In a small drone the camera's servo turns itself and the camera housing about a fixed point. This hub is that point: it joins the servo's output to the drone's cheek, and the housing turns on it.

Datum: hub's inner face, on the axis; z outward; mm.

- Servo output: 3.0 diameter with two flats 2.2 apart, reaching z 2.7.
- Housing: 5.2 bore, which turns around the hub up to z 1.7, over 180 degrees, without lubrication.
- Cheek: a seat 5.24 x 5.3, from z 1.8 to 4.7, closed round the hub at assembly. The hub must not turn in it. Up to z 2.85 more than half of the seat is cut away for the housing's stop lug; beyond that, half of one side stands back by up to 0.9, so that the cheek can close.
- Stop lug: part of the housing. It swings round the hub, 3.7 from the axis at its nearest, and reaches z 2.55.
- Torque: 0.01 N m in use, 0.02 at peak. The camera weighs about 5 g.
- The hub must stay on the output while the camera is handled before assembly.
- 200,000 a year.

One end has to be a bearing and the other a key. Acetal suits both: it slides dry on the housing's plastic and is stiff enough for the flats. It is injection moulded.

The journal is 5 mm across, 0.2 mm smaller than the housing's bore, and 1.9 mm long, so it reaches just past the cheek's face. Beyond it the hub becomes a 5.2 mm square with rounded corners. This fits the seat closely and carries 0.02 N m with only a few newtons at its corners. Rounded to 0.6 mm, the corners reach 3.4 mm from the axis, so the stop lug passes them with 0.3 mm to spare.

The socket copies the output's flats, 0.04 mm tighter, so the hub stays on by itself. It is 2.8 mm deep, which leaves 1 mm of wall round the shaft.

The square's free end is cored 3 mm wide, to avoid a thick lump that would sink. A 0.9 mm web remains between core and socket. The total length is 4.6 mm, 0.1 short of the seat's end.

CAD program (build123d, mm):

```python
"""Tilt hub. The left trunnion, along z: it sits on the servo's flats, and its square end is keyed in the cheek."""

import math
from build123d import *

ABS_WALL = 1.05
DRAFT = 0.6
LIGHT_PRESS = 0.04
HULL_X = 14.5
SLOT_X = 10
TRUNNION_D = 5
HUB_X = 8.3
KEY = 5.2
HUB_JOURNAL = SLOT_X + 0.2 - HUB_X
SPLINE_D = 3
SPLINE_FLATS = 2.2
UP = (Align.CENTER, Align.CENTER, Align.MIN)


def slope(degrees):
    return math.tan(math.radians(degrees))


def pin(d, root, tip, draft=DRAFT):
    """A round boss or core pin along z, d across at its tip."""
    length = abs(tip - root)
    return Solid.make_cone(d / 2 + length * slope(draft), d / 2, length, Plane((0, 0, root), z_dir=(0, 0, tip - root)))


def spline_outline(gap=0.0):
    """The servo's output: a round shaft with two flats."""
    with BuildSketch() as outline:
        Circle((SPLINE_D + gap) / 2)
        Rectangle(SPLINE_D + 1, SPLINE_FLATS + gap, mode=Mode.INTERSECT)
    return outline.sketch


length = HULL_X - ABS_WALL - 0.55 - HUB_X
with BuildPart() as hub:
    Cylinder(TRUNNION_D / 2, HUB_JOURNAL, align=UP)
    chamfer(hub.edges().sort_by(Axis.Z)[0], 0.3)
    with BuildSketch(Plane.XY.offset(HUB_JOURNAL)):
        RectangleRounded(KEY, KEY, 0.6)
    extrude(amount=length - HUB_JOURNAL)
    extrude(spline_outline(-LIGHT_PRESS), 2.8, mode=Mode.SUBTRACT)
    add(pin(SPLINE_D, length, 3.7), mode=Mode.SUBTRACT)

result = hub.part
```
